In a power-driven exercise machine a rod rocks a shaft to and fro, up to 15 times a minute all day. This part is the arm between them.

- The shaft is 30 mm in diameter. It stands 22.8 mm out of its bearing and must not project from the arm.
- It has a parallel key, 8 mm wide and 20 mm long, which stands 3 mm proud.
- The rod's pin is 68 mm from the shaft's axis. Seen from outside, the key lies a quarter turn anticlockwise from the pin.
- The pin is a shoulder screw, 12 × 30 mm, with an M10 thread. Its shoulder ends 7.5 mm below the arm's outer face. Drawn up to 35 N m, it clamps the rod end's ball against that face, over a hardened spacer with a 22 mm foot.
- The rod pulls and pushes with up to 3.9 kN, 12 mm outside that face. The shaft's torque reaches 190 N m.
- No play may develop, and the arm must come off for service.
- 120 a year.

Torque that reverses all day would hammer a loose key, so the arm has to grip the shaft. I slit the hub with a 2 mm cut and draw it shut with an M10 screw, 28 mm from the shaft's axis. The clamp then holds the hub without play, while the key fixes the angle and backs up the clamp. Slackening one screw frees the arm.

The arm is milled from flat C45 bar, which is harder than mild steel at the keyway and the threads. It is 22 mm thick, which leaves 0.8 mm to the bearing. The hub has a 28 mm radius and tapers to 15 mm round the pin.

The rod pulls 12 mm outside the face, which tries to bend the pin: 3.9 kN × 12 mm = 47 N m. A seat alone couldn't bear that: with 7.5 mm of shoulder in it, its edge would see about 590 N/mm², more than C45 yields at. So the screw must be drawn up to its 35 N m. It then presses the spacer on the face with some 17 kN, and the spacer's foot begins to lift only at 17 kN × 3.6 mm = 61 N m. A fitted 12 mm seat, 8 mm deep, takes the side pull on the ground shoulder, which ends 0.5 mm short of the seat's floor, so the M10 thread behind it only pulls. The keyway is broached 3.3 mm deep, which leaves 0.3 mm above the key.

CAD program (build123d, mm):

```python
"""Rocker arm. The origin lies on the shaft's axis, in the face toward the bearing; z points outward, and x toward the key."""

import math
from collections import namedtuple
from build123d import *

X = Vector(1, 0, 0)
Z = Vector(0, 0, 1)
LOW = (Align.CENTER, Align.CENTER, Align.MIN)


def sin(angle):
    return math.sin(math.radians(angle))


def cos(angle):
    return math.cos(math.radians(angle))


def polar(radius, angle, centre=(0, 0)):
    return centre[0] + radius * cos(angle), centre[1] + radius * sin(angle)


def bearing(start, end):
    """The angle of the line from one point to another."""
    return math.degrees(math.atan2(end[1] - start[1], end[0] - start[0]))


def frame(at, z_dir, x_dir=None):
    return Plane(origin=at, x_dir=x_dir, z_dir=z_dir).location


CLEAR = {3: 3.4, 4: 4.5, 5: 5.5, 6: 6.6, 8: 9, 10: 11, 14: 15}  # clearance holes, ISO 273
KEY_W = 8
HUB_KEY_DEPTH = 3.3
ClampArm = namedtuple("ClampArm", "throw bore hub tail thickness screw screw_at seat")  # keyed, slit and clamped; its pin stands in a fitted seat
CLAMP_NOSE, CLAMP_SLIT = 15, 2
PIN_D = 12
ROCKER_D = 30
ROCKER_ARM = ClampArm(throw=68, bore=ROCKER_D, hub=28, tail=44, thickness=22, screw=10, screw_at=28, seat=8)


def outline(*corners):
    """A polygon; a corner's third number is its radius."""
    with BuildSketch() as sketch:
        Polygon(*[corner[:2] for corner in corners], align=None)
        for x, y, *radius in corners:
            if radius:
                fillet(sketch.vertices().sort_by_distance((x, y, 0))[0], radius[0])
    return sketch.sketch


def both_halves(half):
    return [*half, *[(-x, *rest) for x, *rest in reversed(half)]]


def tangent_normal(a, b):
    """The angle of the outward normal of a band that runs anticlockwise from one circle (x, y, radius) to another."""
    return bearing(a, b) - math.degrees(math.acos((a[2] - b[2]) / math.dist(a[:2], b[:2])))


def hull(*circles):
    """The outline of a band stretched round circles, listed anticlockwise."""
    spans = list(zip(circles, circles[1:] + circles[:1]))
    normals = [tangent_normal(a, b) for a, b in spans]
    with BuildSketch() as sketch:
        with BuildLine():
            for i, (a, b) in enumerate(spans):
                CenterArc(a[:2], a[2], normals[i - 1], (normals[i] - normals[i - 1]) % 360)
                Line(polar(a[2], normals[i], a), polar(b[2], normals[i], b))
        make_face()
    return sketch.sketch


def round_bar(diameter, start, end, mode=Mode.ADD):
    """A cylinder along z."""
    with Locations((0, 0, start)):
        Cylinder(diameter / 2, end - start, align=LOW, mode=mode)


def bore(diameter, start, end):
    round_bar(diameter, start, end, Mode.SUBTRACT)


def hole(at, along, diameter, depth):
    """A hole in any direction."""
    with Locations(frame(at, along)):
        Cylinder(diameter / 2, depth, align=LOW, mode=Mode.SUBTRACT)


def rims(builder, diameter, *heights):
    """The circular edges of one diameter at these heights."""
    circles = builder.edges().filter_by(GeomType.CIRCLE)
    return [e for e in circles if abs(2 * e.radius - diameter) < 0.005 and any((e.arc_center - Z * z).length < 0.005 for z in heights)]


def clamp_outline(arm):
    with BuildSketch() as sketch:
        add(hull((0, 0, arm.hub), (0, -arm.throw, CLAMP_NOSE)))
        add(outline(*both_halves(((arm.hub, 0), (arm.hub, arm.tail, 6)))))
    return sketch.sketch


arm = ROCKER_ARM

with BuildPart() as piece:
    extrude(clamp_outline(arm), arm.thickness, dir=Z)
    bore(arm.bore, 0, arm.thickness)
    chamfer(rims(piece, arm.bore, arm.thickness), 0.5)
    Box(arm.bore / 2 + HUB_KEY_DEPTH, KEY_W, arm.thickness, align=(Align.MIN, Align.CENTER, Align.MIN), mode=Mode.SUBTRACT)
    Box(CLAMP_SLIT, arm.tail, arm.thickness, align=(Align.CENTER, Align.MIN, Align.MIN), mode=Mode.SUBTRACT)
    hole((0, -arm.throw, 0), Z, 10, arm.thickness)  # M10
    hole((0, -arm.throw, arm.thickness), -Z, PIN_D, arm.seat)
    hole((0, arm.screw_at, arm.thickness / 2), X, CLEAR[arm.screw], arm.hub)
    hole((0, arm.screw_at, arm.thickness / 2), -X, arm.screw, arm.hub)  # tapped; the screw draws the slit shut

result = piece.part
```
